The first segment of a robot's thumb and little finger. One tendon closes the whole digit, and a spring at each joint opens it.

Datum: the root pin's axis. The finger hangs down from it and curls toward its inner side.

- Root: a fork with a 10.6 mm slot, 8 mm deep from a fixed 2 mm pin.
- The next joint's pin, 2 x 16 mm, lies 27 mm away. It is pressed into this part, and the next segment's tongue there is 10 mm wide and 15 mm round.
- Each joint bends from straight to at most 75 degrees, and must stop when straight.
- Spring at each pin: 5.6 mm outside, 4.5 mm long, with 12 mm legs, one into each segment along the back.
- Tendon: 0.6 mm thick, 4.5 mm to the inner side of the pins, pulling up to 42 N.
- Finger section about 17 x 15 mm, safe to touch.

240 a year, used indoors.

Tongue, fork, spring pockets and a tendon hole all meet in a block 17 x 15 mm. Powder printing in PA12 makes them in one piece without tools, and the nylon runs well on steel pins. Tumbling smooths the skin.

The root tongue is 10 mm wide, for 0.3 mm at each side in the slot. Its pocket for the spring leaves two ears of 2.35 mm, with 2.4 mm eyes that turn freely on the pin. A heel on the back meets the slot's floor when the finger is straight, so no separate stop is needed.

The far end is a fork with two 3.2 mm cheeks, bored 2 mm to grip its pin. The pin fills 2.7 mm of each, so even twice the line's pull, 84 N, presses them with only 7.8 MPa. The tendon runs in a 1.8 mm hole, 4.5 mm from the pins' line, and narrow slots take the springs' legs. Long edges are rounded to 3 mm. Two small dimples mark the inner face.

CAD program (CadQuery, mm):

```python
"""Short phalanx."""

import cadquery as cq

FINGER_W, FINGER_T, TONGUE, PIN_D, PIN_EYE, TENDON_R = 17, 15, 10, 2, 2.4, 4.5
FINGER_DOT, FINGER_DOT_X = (2.4, 1.5), 4  # two small holes in the inner face of each segment
SPRING_WIRE, SPRING_D, SPRING_L, SPRING_LEG = 0.6, 5, 4.5, 12  # the torsion spring on each finger pin
SEGMENTS = {"Long phalanx": 39, "Phalanx": 35, "Short phalanx": 27, "Middle phalanx": 24}
FAR = 500


def brick(width, ys, zs):
    return (
        cq.Workplane("XY", origin=(0, min(ys), min(zs)))
        .box(width, abs(ys[1] - ys[0]), abs(zs[1] - zs[0]), centered=(True, False, False))
    )


KNUCKLE_R = FINGER_T / 2
REACH = KNUCKLE_R + 0.5


def pin_hole(d, z=0, length=FINGER_W + 2):
    return cq.Workplane("YZ", origin=(-length / 2, 0, z)).circle(d / 2).extrude(length)


def fork_slot():
    return brick(TONGUE + 0.6, (-15, 15), (-15, REACH))


def leg_slot(way):
    """Takes a spring's leg, which presses on its wall at the finger's back."""
    back = (SPRING_D + SPRING_WIRE) / 2
    return brick(SPRING_L + 0.6, (back - 1, back), (0, way * (SPRING_LEG + 1)))


def tendon_way(z0, z1):
    return cq.Workplane("XY", origin=(0, -TENDON_R, z0)).circle(1.8 / 2).extrude(z1 - z0)


length = SEGMENTS["Short phalanx"]

part = brick(FINGER_W, (-KNUCKLE_R, KNUCKLE_R), (-length - KNUCKLE_R, -4.5))
part = part.faces("<Z").edges("|X").fillet(KNUCKLE_R - 0.1)
part = part.faces("<X or >X").edges("not >Z").fillet(3)
part = part.cut(pin_hole(2 * REACH)).cut(brick(2 * FAR, (-FAR, 0), (-REACH, FAR)))
part = (
    part.union(pin_hole(FINGER_T, length=TONGUE))
    .union(brick(TONGUE, (0.4 - KNUCKLE_R, KNUCKLE_R - 0.4), (-REACH - 1, 0)))
    .union(brick(TONGUE, (0, 5), (0, REACH - 0.1)))  # the heel stops the joint when it is straight
)
part = (
    part.cut(brick(SPRING_L + 0.8, (-FAR, SPRING_D / 2 + 0.8), (-REACH, FAR)))  # the spring's pocket
    .cut(leg_slot(-1))
    .cut(pin_hole(PIN_EYE))
)
dots = (
    cq.Workplane("XZ", origin=(0, FINGER_DOT[1] - KNUCKLE_R, -length / 2))
    .pushPoints([(FINGER_DOT_X, 0), (-FINGER_DOT_X, 0)])
    .circle(FINGER_DOT[0] / 2)
    .extrude(2 * FINGER_DOT[1])
)
part = (
    part.cut(dots)
    .cut(fork_slot().translate((0, 0, -length)))
    .cut(leg_slot(1).translate((0, 0, -length)))
    .cut(pin_hole(PIN_D, -length))
    .cut(tendon_way(-length, -REACH + 1))
)

result = part
```
